A centrifuge's spindle unit stands on three legs, each between a rubber mount below and an aluminium plate above, with 57 mm between the two faces. The mount has an M6 stud 18 mm long pointing up; the plate has an M6 thread 12 mm deep. The legs stand on a 100 mm circle, and each has room for 20 mm across. If someone pushes the machine's latch sideways with 100 N, a leg sees up to 350 N lengthwise and 33 N sideways at the mount. Spilled liquid may reach it. The yearly need is 900.

With a thread to meet at each end, the leg is a simple bar job: stainless 303, 12 mm in diameter, turned to 57 mm between its faces. The lower end is tapped 20 mm deep, so the 18 mm stud goes in fully. The upper end is an M6 stud 10 mm long, which stops short of the bottom of the plate's 12 mm thread.

Sideways load bends the leg by 33 × 57 = 1,900 N mm at the plate. The 12 mm shoulder carries this as long as the joint is tightened to more than about 1.6 kN. The lengthwise load adds at most 350 / 16.6 = 21 MPa in the stud's 4.6 mm relief.

A 4 mm cross hole takes a bar for that tightening. It lies 20 mm below the plate, clear of the lower thread.

CAD program (FreeCAD, mm):

```python
"""Post."""

import math
import FreeCAD as App
import Part
from FreeCAD import Vector

PITCH = {2.5: 0.45, 3: 0.5, 4: 0.7, 5: 0.8, 6: 1, 8: 1.25, 10: 1}  # M10 is the fine thread of fluid fittings
SUPPORT_Z = 91
POST_D = 12
POST_Z = 34


def tan(angle):
    return math.tan(math.radians(angle))


def turned(profile):
    """Revolves a list of (radius, z) about z."""
    points = [Vector(r, 0, z) for r, z in profile]
    section = Part.Face(Part.makePolygon(points + points[:1]))
    return section.revolve(Vector(0, 0, 0), Z, 360)


ORIGIN = Vector(0, 0, 0)
X = Vector(1, 0, 0)
Z = Vector(0, 0, 1)


def drill(shape, point, way, d, depth):
    """A hole from the point; the screw's head lies on the side that way points to."""
    return shape.cut(Part.makeCylinder(d / 2, depth, point, -way))


def blind(shape, point, way, d, depth):
    """A blind hole that ends in the drill's point."""
    shape = drill(shape, point, way, d, depth)
    return shape.cut(Part.makeCone(d / 2, 0, d / 2 * tan(20), point - way * depth, -way))


def tapped(shape, point, way, d, depth):
    """A blind thread, with the tap drill three pitches deeper."""
    shape = drill(shape, point, way, d, depth)
    return blind(shape, point, way, d - PITCH[d], depth + 3 * PITCH[d])


def relief(d):
    """Depth of a thread's relief."""
    return round(0.7 * PITCH[d], 1)


def stud(d, shoulder, tip):
    """A threaded end from its shoulder to its tip: relief, thread, chamfer."""
    way, r, less = math.copysign(1, tip - shoulder), d / 2, relief(d)
    return [(r - less, shoulder), (r - less, shoulder + way * 2), (r, shoulder + way * 2), (r, tip - way * less), (r - less, tip), (0, tip)]


POST_L = SUPPORT_Z - POST_Z
POST_BODY = [(0, 0), (POST_D / 2 - 0.4, 0), (POST_D / 2, 0.4), (POST_D / 2, POST_L)]
POST_TOMMY = Vector(POST_D, 0, POST_L - 20)  # starts clear of the post


def make_post():
    leg = turned(POST_BODY + stud(6, POST_L, POST_L + 10))
    leg = tapped(leg, ORIGIN, -Z, 6, 20)
    return drill(leg, POST_TOMMY, X, 4, 2 * POST_D)


result = make_post()
Part.show(result)
```
